Two aluminium bodies of a gripper are screwed together at a flat seam and must return to the same position after service. Your part locates them, at two places 100 mm apart.

Measured from the seam, each place has a 12 mm seat 4 deep in the lower body and 4.2 deep in the upper one. Both seats have a 0.4 mm lead-in. On the same axis runs a 6.8 mm hole, through which the user may pass an M6 mounting screw. Four other screws clamp the seam and carry the loads by friction. The fitter should be able to insert and remove the part by hand. Once the bodies are joined it is shut in. We need 1,200 a year.

Because a mounting screw may run down the same axis, the locator is a sleeve, not a pin. Its 8.5 mm bore clears the M6 screw and the 6.8 mm hole, and leaves a wall of 1.74 mm. That is ample for a part that only locates.

The outside is 11.98 mm, 0.02 under the seat, which gives a slip fit by hand. The length is 8 mm against 8.2 mm of seats, so the sleeve can never hold the seam open.

It is turned from 420 stainless bar, harder than the aluminium it slides in. Both outer edges have 0.4 mm chamfers, so it starts easily from either end and can't be fitted wrongly.

The part in OpenSCAD (millimetres):

```openscad
// Guide sleeve. Its origin lies on its lower end, 4 mm below the seam.

$fn = 96;

lead = 0.4;  // chamfer of both outer edges
sleeve_play = 0.02;  // slip fit, so much under the seats' size
guide_sleeve_d = 12;
guide_sleeve_bore = 8.5;
sleeve_l = 8;
outside = guide_sleeve_d - sleeve_play;
inside = guide_sleeve_bore;

module ring() {
    rotate_extrude()
        polygon([
            [inside / 2, 0],
            [outside / 2 - lead, 0],
            [outside / 2, lead],
            [outside / 2, sleeve_l - lead],
            [outside / 2 - lead, sleeve_l],
            [inside / 2, sleeve_l]
        ]);
}

ring();
```
